The motor board of a drone gets hot in four places, and a small blower drives air over its back. Your part lies on that back, on a soft thermal pad 0.5 mm thick, and evens out the heat for the air to take away.

Datum is the middle of the board's four mounting bosses, which stand at 15.3 mm to each side and 39.9 mm ahead and behind. They are plastic, 4.8 mm across, and pass through your level with the steel screws inside them. Shoulders on the bosses will be set to hold your part down, whatever its thickness. The board is 38 mm wide. A live battery plug, 22 mm wide, stands on the centre line with its rear face 43.6 mm ahead. Stay within 46 mm of the datum to the rear, but within 43.6 mm on the centre line: a screwdriver passes upright there, through a way 4 mm across whose middle is 45.6 mm behind the datum.

The ceiling is 4.8 mm above the board's back, and most of that height must stay open for air. Every gram counts. 2,000 a year.

Heat has to run sideways from four spots, so I want one unbroken sheet of aluminium from the battery plug to the rear. I use 0.8 mm of 5052-H32. With the pad it stands 1.3 mm above the board and leaves 3.5 mm for air. It weighs about 7 g.

The outline is 38 by 88.2 mm, as wide as the board, with 2 mm corners. Four holes of 5.3 mm let the plastic bosses through with at least 0.25 mm all round. The screws stay inside the plastic and never touch the metal. The rim of each hole gives the shoulders a place to press.

At the front edge I cut a notch 23 mm wide and 2 mm deep, because the live plug would otherwise touch the sheet. It leaves 0.5 mm at each side of the plug and 1.5 mm behind it.

The rear edge lies 44.1 mm from the datum, and a straight one would reach 0.5 mm into the screwdriver's way. So I cut a notch there too, on the centre line, 6 mm wide and 1 mm deep. It leaves 0.5 mm between the sheet and that way.

Everything is flat, so a laser cuts it in one pass without a tool. Tumbling takes off the burrs that could pierce the pad.

CAD program (CadQuery, mm):

```python
"""Heat spreader."""

import cadquery as cq

BOSS_D = 4.8
PACK_FRONT = 35
PLUG_W = 22
PLUG_T = 6
MOTOR_BOARD = (38, 100, 1.6)
MOTOR_BOARD_SCREWS = [(15.3, 31.5), (15.3, -48.3)]
PLUG_Y = PACK_FRONT + 3.2
SPREADER_T = 0.8
TAIL_SCREW = (0, -54)
DRIVER_HOLE_D = 4  # the tail screw's driver passes upright behind the sheet


def both(spots):
    """Spots on the right with their twins on the left."""
    return [(side * spot[0], *spot[1:]) for spot in spots for side in (1, -1)]


def rounded_plate(width, height, radius):
    """A plate of the sheet's thickness with rounded corners."""
    return (
        cq.Workplane("XY")
        .box(width, height, SPREADER_T, centered=(True, True, False))
        .edges("|Z")
        .fillet(radius)
    )


BOARD_R = 2
SPREADER_Y = sum(y for x, y in MOTOR_BOARD_SCREWS) / 2
SPREADER = (MOTOR_BOARD[0], MOTOR_BOARD_SCREWS[0][1] - MOTOR_BOARD_SCREWS[1][1] + 8.4, SPREADER_T)

plug_notch = rounded_plate(PLUG_W + 1, PLUG_T + 3, 0.5).translate((0, PLUG_Y - SPREADER_Y, 0))
# notch for the driver
driver_notch = rounded_plate(DRIVER_HOLE_D + 2, DRIVER_HOLE_D + 1, 0.5).translate(
    (0, TAIL_SCREW[1] - SPREADER_Y, 0)
)

spreader = (
    rounded_plate(*SPREADER[:2], BOARD_R)
    .cut(plug_notch)
    .cut(driver_notch)
    .faces(">Z")
    .workplane(origin=(0, 0, 0))
    .pushPoints([(x, y - SPREADER_Y) for x, y in both(MOTOR_BOARD_SCREWS)])
    .hole(BOSS_D + 0.5)
)

result = spreader
```
